Design the middle section of a micro winch servo's case, 100,000 a year. Heights are from the servo's base, X and Y from its centre, in mm.

- Covers: joints at 5.6 and 16.3, outline 22.8 x 12.2, walls 0.8. On the walls' inner half the upper cover has rebates 0.45 x 0.7, 16.1 long at the sides and 6.1 at both ends; the lower one has lips 0.35 x 0.6, 16 long at the sides and 6 at the -X end only.
- Motor: 8 (X) x 10 x 12, axis X -6.42, front face at 14.4, bush 3.95 across. No play allowed.
- Gear pin, X -0.7: knurled 1.2 foot from 12.9 to 15.4.
- Output shaft, X 5.3: knurled 1.8 tail from 8.3 to 14.8, under a 2.6 x 0.4 flange. Bending 83 N mm at 16.75.
- A 9.86 wheel turns about the pin from 15.55 up.
- Four 1.2 screws pass at X ±10.1, Y ±4.8.
- Three 1.1 wires leave side by side at the lower joint, +X end, over a 0.3 deep notch, and must resist a tug.

Damp air, 0 to 50 °C.

Three axes must keep their distances, so one piece holds all three. It is moulded in PA6, with the motor's room below a 0.8 mm deck and a gear tray above. The walls have 0.5° draft.

The shaft's 83 N mm would tilt a hole in the deck alone. A 3.6 mm boss therefore follows the tail down its full 6.5 mm, and ribs 0.7 mm thick and 6 mm high tie it to the walls. Its bore is 1.75 mm and the pin's is 1.15, both 0.05 under the knurls. The flange sits in a recess, so a push on the shaft goes into the deck.

Six crush ribs without draft grip the motor by 0.05 mm each. A 3.92 mm seat in the deck grips its bush and fixes the first gear distance. But PA6 grows by about 1% in damp air: 0.04 mm at this seat, which grips by only 0.03, and 0.1 mm between the ribs on the round sides, which is all their grip. Moulded dry to these sizes, the part would leave the bush 0.01 mm loose. All sizes here are therefore those of the damp part, and the mould is cut to give them. The part is conditioned in damp air, until its weight holds steady, before anything is pressed in: still dry, its seat would be 0.07 mm tight. At 50 °C the damp seat still grips by 0.02 mm. The covers' designer is asked to size and condition PA6 covers in the same way, as 1% is 0.11 mm at the end lips, which have 0.05 mm of play.

Corner posts with funnels steer the long screws. The notch for the wires is 0.55 mm high, which with the cover's 0.3 leaves 0.85 and pinches them by 0.25.

The part in CadQuery (millimetres):

```python
"""Middle case, in PA6. All sizes are those of the damp part, which is conditioned before anything is pressed in."""

import cadquery as cq

CASE_L, CASE_W = 22.8, 12.2
CORNER_R = 1.0
LOWER_SEAM, UPPER_SEAM = 5.6, 16.3
OUTPUT_X = 5.3
WALL = 0.8
DRAFT = 0.5
INNER_R = 0.25
FIT = 0.05  # play a side at locating faces, whose thin walls give if it runs out
CLEAR = 0.15  # room round the motor and the shaft's flange
LEAD_IN, PIN_CHAMFER, BORE_CHAMFER = 0.3, 0.15, 0.1  # chamfers of locating faces, of pins and their holes, and of the finest bores
ROOM_L, ROOM_W, ROOM_R = CASE_L - 2 * WALL, CASE_W - 2 * WALL, 0.4
DECK_UNDER = 14.4
DECK_TOP = 15.2
LIP_T, LIP_H, SIDE_LIP_L, END_LIP_L = 0.35, 0.6, 16.0, 6.0  # at each seam, lips on the inner half of the wall enter rebates
RIB_T, RIB_H = 0.7, 6.0  # under the deck
CRUSH_D, CRUSH, CRUSH_PITCH, CRUSH_POINT = 0.8, 0.05, 3.6, 0.8  # six round ribs grip the motor, each by CRUSH
SCREW_X, SCREW_Y = 10.1, 4.8
SCREW_D = 1.2
SCREW_HOLE_D = 1.35
POST_R, GUIDE_D, GUIDE_SLOT = 1.3, 1.5, 0.9  # corner posts guide the screws; their slots are narrower than the shank

# Centre distances: module * (pinion + wheel) / 2
STAGE_1_CENTRES = 0.2 * (9 + 48) / 2
STAGE_4_CENTRES = 0.4 * (7 + 23) / 2
PIN_X = OUTPUT_X - STAGE_4_CENTRES
PINION_GROWTH = 0.02  # on its radius, as the motor pinion is pressed on; the motor stands off by as much
MOTOR_X = PIN_X - STAGE_1_CENTRES - PINION_GROWTH
DECK_GAP = 0.35
END_PLAY = 0.05
FIRST_Z = DECK_TOP + DECK_GAP  # underside of the first wheel
KNURL_GRIP = 0.05
PIN_Z = 12.9
PIN_FOOT_D = 1.2
PIN_BOSS_D = 2.6
PIN_SEAT_D = PIN_FOOT_D - KNURL_GRIP
TAIL_D = 1.8
TAIL_L = 6.5
SHAFT_BOSS_D = 3.6
FLANGE_D, FLANGE_T = 2.6, 0.4  # sunk in the deck, which so takes the push on the shaft
TAIL_SEAT_D = TAIL_D - KNURL_GRIP
FLANGE_Z = DECK_TOP - FLANGE_T
SHAFT_BOSS_Z = FLANGE_Z - TAIL_L
MOTOR_D = 10.0
MOTOR_FLATS = 8.0
BUSH_SEAT_D = 3.92
JAW_L, JAW_W, JAW_R = 1.6, 4.8, 0.25  # the end wall is thickened to a jaw with round edges; the lower cover has the other jaw
NOTCH_W, NOTCH_BELOW, NOTCH_ABOVE = 3.4, 0.3, 0.55  # on each side of the seam; the jaws pinch the ribbon by 0.25
CROSS_WALL_X = MOTOR_X + MOTOR_FLATS / 2 + CLEAR + RIB_T / 2


def level(z, x=0.0):
    return cq.Workplane("XY", origin=(x, 0, z))


def rounded_block(z, length, width, radius, height):
    profile = cq.Sketch().rect(length, width).vertices().fillet(radius)
    return level(z).placeSketch(profile).extrude(height, taper=DRAFT)


def round_edges(part, z, diameter):
    """The circular edges of that diameter, give or take the draft, at height z."""
    return part.edges("%CIRCLE").filter(lambda e: abs(e.Center().z - z) < 1e-3 and abs(2 * e.radius() - diameter) < 0.1)


def edges_at(part, z):
    return part.edges().filter(lambda e: abs(e.Center().z - z) < 1e-3)


def seam_lips(z, ends, play=0.0):
    """A lip on each side wall, and on the end walls named (-1 the motor's, 1 the output's); with play, the rebates for them."""
    side_y = (ROOM_W + LIP_T) / 2
    lips = (
        level(z)
        .pushPoints([(0, -side_y), (0, side_y)])
        .rect(SIDE_LIP_L + 2 * play, LIP_T + 2 * play)
        .pushPoints([(end * (ROOM_L + LIP_T) / 2, 0) for end in ends])
        .rect(LIP_T + 2 * play, END_LIP_L + 2 * play)
        .extrude(LIP_H + 2 * play)
    )
    if not play:
        lips = (
            edges_at(lips, z + LIP_H)
            .filter(lambda e: max(abs(e.Center().x) - ROOM_L / 2, abs(e.Center().y) - ROOM_W / 2) > LIP_T - FIT)
            .chamfer(PIN_CHAMFER)
        )
    return lips


def corner_posts(z, height):
    """At each case screw, a post round it which runs out into the walls."""
    x, y = (CASE_L - WALL) / 2, (CASE_W - WALL) / 2
    return (
        level(z)
        .moveTo(SCREW_X, SCREW_Y - POST_R)
        .lineTo(x, SCREW_Y - POST_R)
        .lineTo(x, y)
        .lineTo(SCREW_X - POST_R, y)
        .lineTo(SCREW_X - POST_R, SCREW_Y)
        .tangentArcPoint((POST_R, -POST_R))
        .close()
        .extrude(height, taper=DRAFT)
        .mirror("YZ", union=True)
        .mirror("XZ", union=True)
    )


def screw_guides(end):
    """The posts' bores, from the lower seam to that height. Each is slotted toward the room, so that no thin web stands between it and the motor."""
    corner = cq.Plane(origin=(-SCREW_X, -SCREW_Y, LOWER_SEAM), xDir=(SCREW_X + MOTOR_X, SCREW_Y, 0), normal=(0, 0, 1))
    slot = (
        cq.Workplane(corner)
        .rect(POST_R + LEAD_IN, GUIDE_SLOT, centered=(False, True))
        .extrude(end - LOWER_SEAM, taper=DRAFT)
    )
    return (
        cq.Workplane(corner)
        .circle(GUIDE_D / 2)
        .extrude(end - LOWER_SEAM, taper=DRAFT)
        .union(slot)
        .mirror("YZ", union=True)
        .mirror("XZ", union=True)
    )


def motor_room():
    """What the motor takes from the two posts beside it, from the lower seam to the deck."""
    height = DECK_UNDER - LOWER_SEAM
    flats = level(LOWER_SEAM, MOTOR_X).rect(MOTOR_FLATS, MOTOR_D).extrude(height, taper=DRAFT)
    return level(LOWER_SEAM, MOTOR_X).circle(MOTOR_D / 2 + CLEAR).extrude(height, taper=DRAFT).intersect(flats)


def notch_mouths(part):
    """The edges over which the lead enters and leaves its notch."""

    def at_mouth(e):
        c = e.Center()
        return (
            c.x > CASE_L / 2 - JAW_L - FIT
            and LOWER_SEAM - NOTCH_BELOW < c.z < LOWER_SEAM + NOTCH_ABOVE + 1e-3
            and abs(c.y) < NOTCH_W / 2 + FIT
            and e.BoundingBox().xlen < FIT
        )

    return part.edges().filter(at_mouth)


def crush_rib():
    """Hangs from z = 0, and ends in a point that leads the motor in."""
    r = CRUSH_D / 2
    return (
        cq.Workplane("XZ")
        .polyline([(0, 0), (0, -RIB_H), (r - LEAD_IN, -RIB_H), (r, CRUSH_POINT - RIB_H), (r, 0)])
        .close()
        .revolve(360, (0, 0, 0), (0, 1, 0))
    )


case = rounded_block(LOWER_SEAM, CASE_L, CASE_W, CORNER_R, UPPER_SEAM - LOWER_SEAM)

# The motor's room under the deck and the gears' tray above it
for seam, deck in ((LOWER_SEAM, DECK_UNDER), (UPPER_SEAM, DECK_TOP)):
    case = case.cut(rounded_block(seam, ROOM_L, ROOM_W, ROOM_R, deck - seam))
    case = edges_at(case, deck).fillet(INNER_R)
    case = case.union(corner_posts(deck, seam - deck))
case = case.cut(motor_room())
case = case.union(seam_lips(UPPER_SEAM, (-1, 1)))
case = case.cut(seam_lips(LOWER_SEAM, (-1,), FIT))

# The lead's upper jaw
case = case.union(
    level(DECK_UNDER, CASE_L / 2 - JAW_L)
    .rect(JAW_L - WALL / 2, JAW_W, centered=(False, True))
    .extrude(LOWER_SEAM - DECK_UNDER, taper=DRAFT)
)
case = case.cut(level(LOWER_SEAM, CASE_L / 2).box(2 * JAW_L, NOTCH_W, NOTCH_ABOVE, centered=(True, True, False)))
case = notch_mouths(case).fillet(JAW_R)

# Bosses of the output shaft and the gear pin
bosses = [
    (OUTPUT_X, SHAFT_BOSS_D, DECK_UNDER, SHAFT_BOSS_Z),
    (PIN_X, PIN_BOSS_D, DECK_UNDER, PIN_Z - WALL),
    (PIN_X, PIN_BOSS_D, DECK_TOP, FIRST_Z - END_PLAY),
]
for x, d, start, end in bosses:
    case = case.union(level(start, x).circle(d / 2).extrude(end - start, taper=DRAFT))
case = round_edges(case, DECK_UNDER, SHAFT_BOSS_D).fillet(INNER_R)

# A cross wall closes the motor's pocket, and four ribs tie the shaft's boss to the walls
ribs = [
    (CROSS_WALL_X, RIB_T, ROOM_W + WALL),
    (OUTPUT_X, RIB_T, ROOM_W + WALL),
    ((CROSS_WALL_X + ROOM_L / 2) / 2, ROOM_L / 2 - CROSS_WALL_X, RIB_T),
]
for x, length, width in ribs:
    case = case.union(level(DECK_UNDER, x).rect(length, width).extrude(-RIB_H, taper=DRAFT))

# Crush ribs, two on each flat of the motor and one on each round side; they grip, and so have no draft
to_rib = CRUSH_D / 2 - CRUSH
crush_points = [(i * (MOTOR_FLATS / 2 + to_rib), j * CRUSH_PITCH / 2) for i in (-1, 1) for j in (-1, 1)]
crush_points += [(0, j * (MOTOR_D / 2 + to_rib)) for j in (-1, 1)]
for x, y in crush_points:
    case = case.union(crush_rib().translate((MOTOR_X + x, y, DECK_UNDER)))

# Seats of the pin, of the shaft with its flange, and of the motor's bush
seats = [
    (PIN_X, PIN_SEAT_D, PIN_Z, FIRST_Z),
    (OUTPUT_X, FLANGE_D + 2 * CLEAR, FLANGE_Z, DECK_TOP),
    (OUTPUT_X, TAIL_SEAT_D, SHAFT_BOSS_Z, FLANGE_Z),
    (MOTOR_X, BUSH_SEAT_D, DECK_UNDER, DECK_TOP),
]
for x, d, start, end in seats:
    case = case.cut(level(start, x).circle(d / 2).extrude(end - start))
case = (
    round_edges(case, FLANGE_Z, TAIL_SEAT_D)
    .add(round_edges(case, FIRST_Z - END_PLAY, PIN_SEAT_D))
    .chamfer(PIN_CHAMFER)
)
case = round_edges(case, DECK_UNDER, BUSH_SEAT_D).chamfer(BORE_CHAMFER)

# Screw guides with funnels at the lower seam
case = case.cut(screw_guides(DECK_UNDER))
funnel = cq.Workplane(obj=cq.Solid.makeCone(GUIDE_D / 2 + PIN_CHAMFER, SCREW_D / 2, 2 * LEAD_IN))
screw_hole = level(0).circle(SCREW_HOLE_D / 2).extrude(UPPER_SEAM - LOWER_SEAM).union(funnel)
for x in (-SCREW_X, SCREW_X):
    for y in (-SCREW_Y, SCREW_Y):
        case = case.cut(screw_hole.translate((x, y, LOWER_SEAM)))

result = case
```
